The forearm of a robot arm needs a hollow member, 25 a year, that carries 5 kg of payload 390 mm beyond its root and houses a 32 mm motor. From its rear end, the first 23 mm sit in the elbow case's 38.3 mm wide socket, with M4 screws on both sides at 5 mm (8 mm off the middle) and 17 mm, 4 mm dowels at 17 mm (12.5 off), and one M4 from above at 11 mm; a liner inside the tube gives these screws their thread. The motor's mount takes M3 screws from both sides at 133 mm (11 off), and a wrist block plugs in with M3 at 200 mm (12.5 off) and a shoulder at 208 mm. On one side a cable box needs M3 threads at 34 and 70 mm (15.5 off) and a way for leads at 41 mm; folded, the front half lies between two drums 40 mm apart.

Motor and drums leave little choice: inside it must pass 32 mm, and outside stay below 40. Square tube of 38 mm with a 2 mm wall does both, with 1 mm of air to each drum, and its flat faces suit socket, screws and box. Strength is no issue: 5 × 9.81 × 0.39 = 19 N m on 3,284 mm³ is 6 MPa.

I saw 6061 tube to 208 mm. The eight M3 screws for mount and wrist are countersunk, since raised heads would strike the drums; the countersink is 1.7 mm deep and just fits the wall. The dowel holes are reamed together with the elbow case and the liner, so the dowels carry the bending moment without play, and the M4 screws pass through plain holes into the liner.

The box is light, so four M3 threads in the 2 mm wall hold it. Its leads pass through a 12 mm hole with room for a grommet. The tube is tumbled and painted, with its fits masked.

The part in FreeCAD (millimetres):

```python
"""Forearm tube: x runs forward from the elbow's axis, so the rear end is at x = 144; y is up, and the cable box sits on the +z side."""

import FreeCAD as App
import Part
from FreeCAD import Vector

CLEAR = {2: 2.4, 2.5: 2.9, 3: 3.4, 4: 4.5, 5: 5.5, 6: 6.6, 8: 9}
SINK = 2.24  # ISO 10642 head, in diameters
PRESS = 0.03  # holes for m6 pins are reamed so much under size
MODULE = 1.5
WORM_D = 18
JOINT_TEETH = 50
OFFSET = (MODULE * JOINT_TEETH + WORM_D) / 2
BARREL_SCREWS, BARREL_TOP_SCREW = [(149, OFFSET + 8), (149, OFFSET - 8), (161, OFFSET)], 155
BARREL_DOWELS = [(161, OFFSET + 12.5), (161, OFFSET - 12.5)]  # they carry the forearm's moment
SOCKET_START = 144
TUBE, TUBE_WALL, TUBE_END = 38, 2, 352
JUNCTION_SCREWS, TUBE_GROMMET, TUBE_HOLE = [(x, y) for x in (178, 214) for y in (-15.5, 15.5)], 185, 12
ROLL_SKIRT_END = 283
ROLL_COLLAR_L = 12
ROLL_SCREW_Y = 11
WRIST_SCREW = 344
WRIST_SCREW_Y = 12.5
PY = Vector(0, 1, 0)
PZ = Vector(0, 0, 1)


def on_top(z, points):
    return [Vector(x, y, z) for x, y in points]


def moved(points, dx, dy):
    return [(x + dx, y + dy) for x, y in points]


def drilled(shape, places, way, d, depth, mouth=0):
    """Holes from places on a face that looks along way."""
    shape = shape.cut([Part.makeCylinder(d / 2, depth, p - way * depth, way) for p in places])
    if mouth:
        shape = shape.cut([Part.makeCone(d / 2, d / 2 + mouth, mouth, p - way * mouth, way) for p in places])
    return shape


def countersunk(shape, places, way, d, depth):
    return drilled(shape, places, way, CLEAR[d], depth, (SINK * d - CLEAR[d]) / 2)


ROLL_PLATE_SCREWS = [(ROLL_SKIRT_END - ROLL_COLLAR_L / 2, y) for y in (-ROLL_SCREW_Y, ROLL_SCREW_Y)]
WRIST_SCREWS = [(WRIST_SCREW, y) for y in (-WRIST_SCREW_Y, WRIST_SCREW_Y)]

length = TUBE_END - SOCKET_START
bore = TUBE - 2 * TUBE_WALL
tube = Part.makeBox(length, TUBE, TUBE, Vector(SOCKET_START, -TUBE / 2, -TUBE / 2))
tube = tube.cut(Part.makeBox(length, bore, bore, Vector(SOCKET_START, -bore / 2, -bore / 2)))
for side in (-1, 1):
    way = PZ * side
    z = side * TUBE / 2
    tube = drilled(tube, on_top(z, moved(BARREL_SCREWS, 0, -OFFSET)), way, CLEAR[4], TUBE_WALL)
    tube = drilled(tube, on_top(z, moved(BARREL_DOWELS, 0, -OFFSET)), way, 4 - PRESS, TUBE_WALL)
    tube = countersunk(tube, on_top(z, ROLL_PLATE_SCREWS + WRIST_SCREWS), way, 3, TUBE_WALL)  # flush: the folded forearm lies between the drums
tube = drilled(tube, [Vector(BARREL_TOP_SCREW, TUBE / 2, 0)], PY, CLEAR[4], TUBE_WALL)
tube = drilled(tube, on_top(TUBE / 2, [(TUBE_GROMMET, 0)]), PZ, TUBE_HOLE, TUBE_WALL)
tube = drilled(tube, on_top(TUBE / 2, JUNCTION_SCREWS), PZ, 3, TUBE_WALL)

result = tube
Part.show(result)
```
